- Carries a robot's wrist pitch drive on the end of its forearm tube.
- Datum: pitch axis and the drive's output face.
- Drive: an output bearing and a gear, each with a 38 mm spigot, enter one bore from its two ends. They seat 6.5 and 25 mm behind the output face and are 54 and 50 mm outside. Six M3 screws on a 44 mm circle pass through all.
- Tube: bore 54.5 mm, end face 36.5 mm from the pitch axis. Its centre line crosses that axis at right angles, 35.25 mm behind the output face. Four radial M3 screws sit 5 mm inside its end.
- A flat loom, 4.9 x 1.7 mm, and three thin wires come along the tube's inner wall and must pass.
- Peak torque 36 N m about the pitch axis.
- 200 a year.

Bearing and gear must share one axis, so a single bore of 38.02 mm, cut in one pass, takes both spigots. Round it stands a ring 54 mm outside and 18.5 mm thick, the drive's own diameter.

The tube's centre line runs 19.5 mm to one side of that ring's middle, and only 9.5 mm separates ring and tube. One piece milled from 6061-T6 bridges the offset with a short neck, 24 mm wide and 11.5 thick. At the peak it bends with 36,000 / (11.5 × 24² / 6) = 33 MPa, far under the yield of 240.

A plug 54.46 mm in diameter and 10 long slides into the tube and takes the four radial screws in threads 7 mm deep. It closes the tube's end, which stiffens the rim where the screws pull.

The loom stays at the wall, through a notch 5.2 mm deep in the plug's edge, between two screws. Inside corners have a 5.2 mm radius, so a 10 mm cutter rounds them without stopping. Only the channel over the neck's output side, between ring and plug, is 9.5 mm wide and needs an 8 mm cutter.

The part in CadQuery (millimetres):

```python
"""Wrist link."""

import math
import cadquery as cq

FOREARM_DROP = 59  # elbow axis to the forearm's seam
WRIST_DROP = 124  # from there to the wrist pitch axis
M3_PITCH, M3_CLEAR = 0.5, 3.4
EASE = 0.3
SPIGOT = 1.5
SLIP = 0.04
LOCATE = 0.02

# the drive, size 14
od = 54
roller_width = 8
cup_length = 17
spline_pilot = 38
bolt_circle, bolt_count = 44, 6
core = 1.7
span = 70.5  # between the cheeks of a fork
z0, z1 = roller_width - SPIGOT, roller_width + cup_length  # the link's ring
gear_bore = spline_pilot + LOCATE

# its service loop
room = 52  # inside the tray
bend = 7.2  # of the ribbon, where it rises out of the tray
OUTLET_INSET = 0.6
outlet_r = (room - core) / 2 - OUTLET_INSET
outlet_angle = math.degrees(bend / outlet_r)

CORNER = 5.2  # inside corners, for a 10 mm end mill
fork_reach = 45.5  # the far face of the elbow fork's bridge

# the forearm's tube: bore, length from the output face, plug, radial screw and its length
bore, length, plug, m, screw = 54.5, 101, 10, 3, 8
LOOM_NOTCH = 5  # flat of the notch in a plug's rim, over the service loop's outlet and its spur

reach = WRIST_DROP + FOREARM_DROP - fork_reach - length
z_tube = span / 2
half = 12  # of the neck's width
wide = half + CORNER + 0.1

# a ring with its neck, blended into each other, and into the plug
neck = (
    cq.Workplane("XY", origin=(0, 0, z0 + 7))
    .polyline([
        (10, -half), (reach, -half), (reach, -wide), (reach + 1, -wide),
        (reach + 1, wide), (reach, wide), (reach, half), (10, half),
    ])
    .close()
    .extrude(z1 - z0 - 7)
)
link = (
    cq.Workplane("XY", origin=(0, 0, z0 + 7))
    .circle(od / 2)
    .extrude(z1 - z0 - 7)
    .union(neck)
    .edges("|Z")
    .filter(lambda e: e.Center().x > 20 and abs(abs(e.Center().y) - half) < 0.01)
    .fillet(CORNER)
)
link = link.cut(cq.Workplane("YZ", origin=(reach, 0, 0)).rect(100, 100).extrude(10))

link = link.union(cq.Workplane("XY", origin=(0, 0, z0)).circle(od / 2).extrude(z1 - z0))
link = link.union(
    cq.Workplane("YZ", origin=(reach, 0, z_tube)).circle((bore - SLIP) / 2).extrude(plug)
)

# cable way
link = link.cut(
    cq.Workplane("YZ", origin=(reach, 0, z_tube))
    .transformed(rotate=(0, 0, outlet_angle))
    .center(bore / 2, -LOOM_NOTCH / 2)
    .slot2D(2 * CORNER + LOOM_NOTCH, 2 * CORNER, 90)
    .extrude(plug)
)

# One bore, made in one pass, centres both the output bearing and the circular spline.
r = gear_bore / 2
link = link.cut(
    cq.Workplane("XZ")
    .polyline([(0, z1), (r + EASE, z1), (r, z1 - EASE), (r, z0 + EASE), (r + EASE, z0), (0, z0)])
    .close()
    .revolve(360, (0, 0, 0), (0, 1, 0))
)
link = link.cut(
    cq.Workplane("XY", origin=(0, 0, z0))
    .polarArray(bolt_circle / 2, 0, 360, bolt_count)
    .circle(M3_CLEAR / 2)
    .extrude(z1 - z0)
)

# Threaded holes; a blind one is drilled three pitches deeper.
x_screw = reach + plug / 2
depth = screw - 1
rim = (x_screw, 0, z_tube + bore / 2)
thread = cq.Workplane("XY", origin=rim).circle(m / 2).extrude(-depth)
drill = cq.Workplane("XY", origin=rim).circle((m - M3_PITCH) / 2).extrude(-(depth + 3 * M3_PITCH))
tapped = thread.union(drill)
for angle in (45, 135, 225, 315):
    link = link.cut(tapped.rotate((x_screw, 0, z_tube), (x_screw + 1, 0, z_tube), angle))

result = link
```
